This closes the upper stern of the robot's flooded hull and carries the rear-view camera. Coordinates: x from the centreline, y aft, z up from the ground.

- Top cover ends at y 335. There its roof is at z 549, falling aft at 20°, and it is 583 mm wide.
- Rear panel ends at z 422, with its outer face at y 402.
- A cross bar has its aft face at y 398, with M5 threads at x ±148 and ±182, z 431.
- Posts on both sides end at x ±287.4, with M6 threads at y 348, z 433.
- The camera has a 32 mm threaded body and a 47 mm flange. It sits at y 419, z 480 on the centreline, looking aft and 25° down.

Stay forward of y 450. It sees knocks and sun but no pressure. Twelve a year.

The cap is a light shell with one camera hole, and at twelve a year vacuum-formed ABS needs only a simple mould. The wall is 4 mm and the part is painted.

The camera's angle settles the shape. The roof runs aft to a knee near y 430, then the face tucks in, 32 mm over 70 mm of height, and meets the rear panel's plane at y 402. That face looks 25° down, so the camera's flange seats on it; only the flange's upper edge reaches past the flat, over the rounding of the knee.

A mould drawn upward would lock under the knee. This shell is open at the front and below, so it draws off forward; the flanks narrow aft by 1.2° to release. Edges along the flanks are rounded 14 mm, which helps the sheet stretch evenly.

A 0.5 mm gap is left at both seams. Four 5.5 mm holes meet the bar, two of 6.6 mm meet the posts, and a 32.5 mm hole takes the camera, all drilled in a jig after forming.

CAD program (build123d, mm):

```python
"""Stern cap."""

import functools
from collections import namedtuple
from build123d import *

SIDES = (1, -1)
PITCH = {3: 0.5, 4: 0.7, 5: 0.8, 6: 1, 8: 1.25, 10: 1.5, 12: 1.75, 16: 1.5, 30: 0.75, 32: 1.5, 56: 0.75}
CLEAR = {3: 3.4, 4: 4.5, 5: 5.5, 6: 6.6, 8: 9, 12: 13}
FRAME_X = 246  # inner faces of the side plates
PLATE_T = 6.35
BASE_Z = 66
PLATE_X = FRAME_X + PLATE_T
BAR_ROW = 9
STANDOFF_L = 35
WALL, SEAM_GAP, SKIN_R, TUB_R = 4, 0.5, 14, 10
HULL_X = PLATE_X + STANDOFF_L + WALL
DRAFT = 0.021  # 1.2 degrees on the walls of the formed panels
HULL_SIDE = [(-385, 176), (-402, 432, 20), (-366, 528, 20), (-280, 556, 400), (-110, 585, 900), (110, 602, 600), (290, 565, 400),
             (434, 513, 17), (402, 443, 20), (402, 400, 20), (430, 378, 17), (330, 176)]
TUB_SIDE = [(-390.2, 320), (-379.4, 157, 16), (-240, BASE_Z - WALL, 30), (268, BASE_Z - WALL, 16), (302, 112, 60), (344, 320)]
TUB_X, TUB_TOP = 266, 300
BOW_SEAM = -326
WAIST_SEAM = 422
CAP_SEAM = 335  # the overhanging end of the top cover is formed apart
BOW_PORT_Z = 482
STERN_PORT_Z = 480
PORT_HOLE = 32.5
PORT_FLOOR = -371
CHIN_FLAT = (130, 7)
STERN_SCREW_X = (-182, -148, 148, 182)
CAP_SCREW = (348, 433)
Bore = namedtuple("Bore", "at along d depth kind")


def outline(corners):
    """A face through corners (x, y) or (x, y, radius)."""
    with BuildSketch() as face:
        with BuildLine():
            Polyline(*[c[:2] for c in corners], close=True)
        make_face()
        for c in corners:
            if len(c) > 2:
                fillet(face.vertices().sort_by_distance((c[0], c[1], 0))[0], c[2])
    return face.sketch


def bores(points, along, d, depth, kind="through"):
    """kind: through, blind, flat (a counterbore), ream, tap (through) or thread (blind)."""
    return [Bore(Vector(p), Vector(along).normalized(), d, depth, kind) for p in points]


def seat(at, normal):
    return Plane(Vector(at), z_dir=Vector(normal)).location


def drill(holes):
    """Cuts holes into the open part; threads are plain, and blind ones end in their tap drill."""
    for d, depth, kind in dict.fromkeys(h[2:] for h in holes):
        core, deep = (d - PITCH[d], depth + 2 * PITCH[d]) if kind == "thread" else (d, depth)
        start = -2 if kind == "through" else -0.5 if kind in ("tap", "ream") else 0
        tip = 0.3 * core * (kind in ("thread", "blind"))
        shape = [(0, start), (d / 2, start), (d / 2, depth - start)] + [(core / 2, depth), (core / 2, deep)] * (kind == "thread") + [(0, deep + tip - start)]
        tool = Solid.revolve((Plane.XZ * outline(shape)).face(), 360, Axis.Z)
        add([seat(h.at, h.along) * tool for h in holes if h[2:] == (d, depth, kind)], mode=Mode.SUBTRACT)


def keep(x=(-600, 600), y=(-600, 600), z=(-100, 800), mode=Mode.INTERSECT):
    """Trims the open part to a box."""
    with Locations((x[0], y[0], z[0])):
        return Box(x[1] - x[0], y[1] - y[0], z[1] - z[0], align=Align.MIN, mode=mode)


def spot(frame, x=0, y=0, z=0):
    return (frame * Pos(x, y, z)).position


def aim(frame, x=0, y=0, z=0):
    return (spot(frame, x, y, z) - frame.position).normalized()


def facet(k, x, z, lift=0, corners=HULL_SIDE):
    """The frame on edge k of the hull's side outline at height z: Z outward, Y uphill."""
    (y0, z0), (y1, z1) = corners[k][:2], corners[k + 1][:2]
    normal = Vector(0, z0 - z1, y1 - y0).normalized()
    return Plane((x, y0 + (y1 - y0) * (z - z0) / (z1 - z0), z), x_dir=(1 if normal.Y < 0 else -1, 0, 0), z_dir=normal).location * Pos(0, 0, lift)


def into(frames, d, depth, kind="through"):
    """Holes along -Z of each frame."""
    return [Bore(f.position, aim(f, z=-1), d, depth, kind) for f in frames]


OVERHANG = 7
WAIST = 8
BOW_FLANK = ((HULL_X - 0.7, BOW_SEAM, WAIST_SEAM), -DRAFT, 0.012)
CAP_FLANK = ((HULL_X, CAP_SCREW[0] + 6, CAP_SCREW[1] + 6), DRAFT, DRAFT)
TUB_FLANK = ((TUB_X, 0, TUB_TOP), 0, -DRAFT)


def on_flank(flank, side, y, z):
    (x0, y0, z0), by_y, by_z = flank
    return Plane((side * (x0 - by_y * (y - y0) - by_z * (z - z0)), y, z), x_dir=(-by_y, side, 0), z_dir=(side, by_y, by_z)).location


@functools.cache
def skin(flank, inset=0):
    """The hull's outer body between two leaning flanks, or the room inside its wall."""
    corners, radius = (TUB_SIDE, TUB_R) if flank == TUB_FLANK else (HULL_SIDE, SKIN_R)
    with BuildPart() as body:
        with BuildSketch(Plane.YZ):
            add(outline(corners))
            if inset:
                offset(amount=-inset, kind=Kind.INTERSECTION)
        extrude(amount=HULL_X + 30, both=True)
        for side in SIDES:
            split(bisect_by=Plane(on_flank(flank, side, 0, 0)).offset(-inset), keep=Keep.BOTTOM)
        flanks = body.faces().sort_by(Axis.X)
        fillet([e for f in (flanks[0], flanks[-1]) for e in f.edges() if abs(e.center().Z - corners[0][1]) > 2 * WALL], radius - inset)
        if flank == BOW_FLANK:  # the scoop in which the bow port stands upright
            scoop = outline([(0, -inset), (28 + 0.52 * inset, -inset, 6 + inset), (56.6 + 1.22 * inset, 40), (0, 40)])
            add(BOW_PORT * Solid.revolve((Plane.XZ * scoop).face(), 360, Axis.Z), mode=Mode.SUBTRACT)
            fillet(body.edges(Select.NEW), WALL + 1 - inset)
        if flank == TUB_FLANK:  # the flat on the chin, under the sonar
            half = CHIN_FLAT[0] / 2 + 0.2 * inset
            chin = Plane((0, *TUB_SIDE[1][:2]), x_dir=(1, 0, 0), z_dir=(0, -0.83, -0.56)).offset(-CHIN_FLAT[1] - inset).location
            extrude(chin * (Plane.XZ * outline([(-half - 50, 20), (-half, 0, 10 + inset), (half, 0, 10 + inset), (half + 50, 20)])), 60, both=True, mode=Mode.SUBTRACT)
    return body.part


def shell(flank):
    add(skin(flank))
    add(skin(flank, WALL), mode=Mode.SUBTRACT)


BOW_PORT, STERN_PORT = seat((0, PORT_FLOOR, BOW_PORT_Z), (0, -1, 0)), facet(OVERHANG, 0, STERN_PORT_Z)
WAIST_BAR = facet(WAIST, 0, WAIST_SEAM, -WALL)
CAP_SEATS = [WAIST_BAR * Pos(x, BAR_ROW, WALL) for x in STERN_SCREW_X]
STERN_CAP_HOLES = (into([STERN_PORT], PORT_HOLE, WALL) + into(CAP_SEATS, CLEAR[5], WALL)
                   + [h for s in SIDES for h in bores([(s * HULL_X, *CAP_SCREW)], (-s, 0, 0), CLEAR[6], WALL)])

with BuildPart() as cap:
    shell(CAP_FLANK)
    keep(y=(CAP_SEAM + SEAM_GAP, 500), z=(WAIST_SEAM + SEAM_GAP, 700))
    drill(STERN_CAP_HOLES)

result = cap.part
```
